- Closes one end of a linear stage, holds its fixed magnet shaft and takes the carriage's end stop. The same piece serves both ends.
- Heights are from the machine bed, which only the base may touch; x is from the shaft's centreline.
- Shaft: 12 mm, at height 31.5, with a 12.8 mm collar that must pass.
- Base end: 50 mm wide; M4 threads at x ±21.5, height 14, and x ±7, height 3.8; 3 mm pins, 5 mm proud, at x ±15, height 4.
- Collet, flush outside: flange 34 × 5 mm; behind it a nose 7 mm long, whose last 3 mm taper from 16.7 to 13.9 mm at 25° to the axis. Four M3 × 8 screws on an 18.5 mm square, heads sunk 3 mm; it needs 0.5 mm of draw.
- Buffer: tube 23/16 mm on the shaft's line, seated 13 mm in from the outer face; it bulges when struck.
- Loads: 3 kN outward from the buffer, 90 N from the shaft.
- Room: 60 mm high, 20 mm along the shaft.
- 600 a year.

The buffer's 3 kN acts well above the base's screws, so the block must be stiff. It is milled from 6061-T6 plate, 18 mm thick, in two set-ups, one for each face, then anodised.

From outside, a 34.6 mm recess, 5.5 mm deep, takes the 5 mm flange and leaves 0.5 mm of draw. A 25° cone follows, down to a 13.5 mm throat that clears the collar. From inside, a well of 30 mm gives the buffer 3.5 mm all round to bulge, and a 15.6 mm boss centres its bore. Between recess and well stands a 7.5 mm web, tapped M3 right through; the screws end inside it, clear of the buffer.

The M4 heads sit in slots 4.5 mm deep, open to the nearest edge. The underside stands 0.3 mm off the bed. One pin enters a round hole and the other a short slot, which takes up error in the pins' spacing.

The part in OpenSCAD (millimetres):

```openscad
// End block. Origin: the inner face, on the shaft's axis, 31.5 above the machine's bed; Y is up and Z points outward.

$fn = 96;
eps = 0.01;

CLEAR_M4 = 4.5;
CAP_HEAD_M4 = 7;  // ISO 4762: head diameter
LEAD_IN = 0.3;
WIDTH = 50;
HEIGHT = 54;
AXIS_Z = 31.5;
END_T = 18;
END_CHAMFER = 4;
END_LIFT = 0.3;  // only the base bears on the machine's bed
END_SCREW_LOW = END_LIFT + CAP_HEAD_M4 / 2;  // the lower heads clear the bed as the block does
END_SCREWS = [[-21.5, 14], [-7, END_SCREW_LOW], [7, END_SCREW_LOW], [21.5, 14]];  // M4: across, and up from the machine's bed
END_SLOT_W = 7.5;
END_SLOT_DEEP = 4.5;
DOWELS = [[-15, 4], [15, 4]];
DOWEL_DEEP = 5.5;
DOWEL_SLIP = 3.03;
DOWEL_FLOAT = 0.6;
RETAINER_T = 5;
RECESS_D = 34.6;
RECESS_DEEP = 5.5;  // the retainer keeps 0.5 of draw
COLLET_D = 20.4;
COLLET_ANGLE = 25;
THROAT_D = 13.5;  // wherever the shaft passes freely
RETAINER_SQUARE = 18.5;
WELL_D = 30;  // a buffer works in this well of the inner face, with room to bulge
WELL_DEEP = 5;
WELL_BOSS_D = 15.6;  // centres the buffer
WELL_BOSS_H = 1;
FLOOR_T = 8;

// A flat-bottomed hole, down from z = 0.
module sink(d, depth) {
    translate([0, 0, -depth]) cylinder(d = d, h = depth + eps);
}

// The chamfer at the mouth of a bore.
module lead_in(d) {
    translate([0, 0, -LEAD_IN])
        cylinder(r1 = d / 2, r2 = d / 2 + LEAD_IN + eps, h = LEAD_IN + eps);
}

// A hole right through the block.
module through(d) {
    translate([0, 0, -eps]) cylinder(d = d, h = END_T + 2 * eps);
}

// The taper's diameter at a depth behind the retainer's flange.
function collet_d(depth) = COLLET_D - 2 * depth * tan(COLLET_ANGLE);

module end_outline() {
    x = WIDTH / 2;
    top = HEIGHT - AXIS_Z;
    bottom = END_LIFT - AXIS_Z;
    polygon([
        [-x, bottom], [x, bottom],
        [x, top - END_CHAMFER], [x - END_CHAMFER, top],
        [-x + END_CHAMFER, top], [-x, top - END_CHAMFER]
    ]);
}

// Each M4 head's recess, from its screw out through the nearest edge.
module end_slots() {
    for (p = END_SCREWS) {
        screw = [p[0], p[1] - AXIS_Z];
        edge = p[1] > FLOOR_T ? [sign(p[0]) * WIDTH / 2, screw[1]] : [p[0], -AXIS_Z];
        hull() {
            translate(screw) circle(d = END_SLOT_W);
            translate(2 * edge - screw) circle(d = END_SLOT_W);
        }
    }
}

module dowel_slot() {
    translate([DOWELS[1][0], DOWELS[1][1] - AXIS_Z])
        hull()
            for (s = [-1, 1])
                translate([s * DOWEL_FLOAT / 2, 0]) circle(d = DOWEL_SLIP);
}

module well() {
    mirror([0, 0, 1]) {
        difference() {
            sink(WELL_D, WELL_DEEP);
            translate([0, 0, -WELL_DEEP - eps])
                cylinder(d = WELL_BOSS_D, h = WELL_BOSS_H + eps);
        }
        lead_in(WELL_D);
    }
}

difference() {
    linear_extrude(END_T) end_outline();

    translate([0, 0, END_T]) {
        sink(RECESS_D, RECESS_DEEP);
        lead_in(RECESS_D);
    }
    cylinder(d1 = collet_d(END_T - RETAINER_T), d2 = COLLET_D, h = END_T - RETAINER_T);
    through(THROAT_D);

    well();

    for (sx = [-1, 1], sy = [-1, 1])
        translate([sx * RETAINER_SQUARE / 2, sy * RETAINER_SQUARE / 2, 0])
            through(3);

    translate([0, 0, END_T - END_SLOT_DEEP])
        linear_extrude(END_SLOT_DEEP + eps) end_slots();
    for (p = END_SCREWS)
        translate([p[0], p[1] - AXIS_Z, 0])
            through(CLEAR_M4);

    translate([DOWELS[0][0], DOWELS[0][1] - AXIS_Z, 0])
        mirror([0, 0, 1]) sink(DOWEL_SLIP, DOWEL_DEEP);
    translate([0, 0, -eps])
        linear_extrude(DOWEL_DEEP + eps) dowel_slot();
}
```
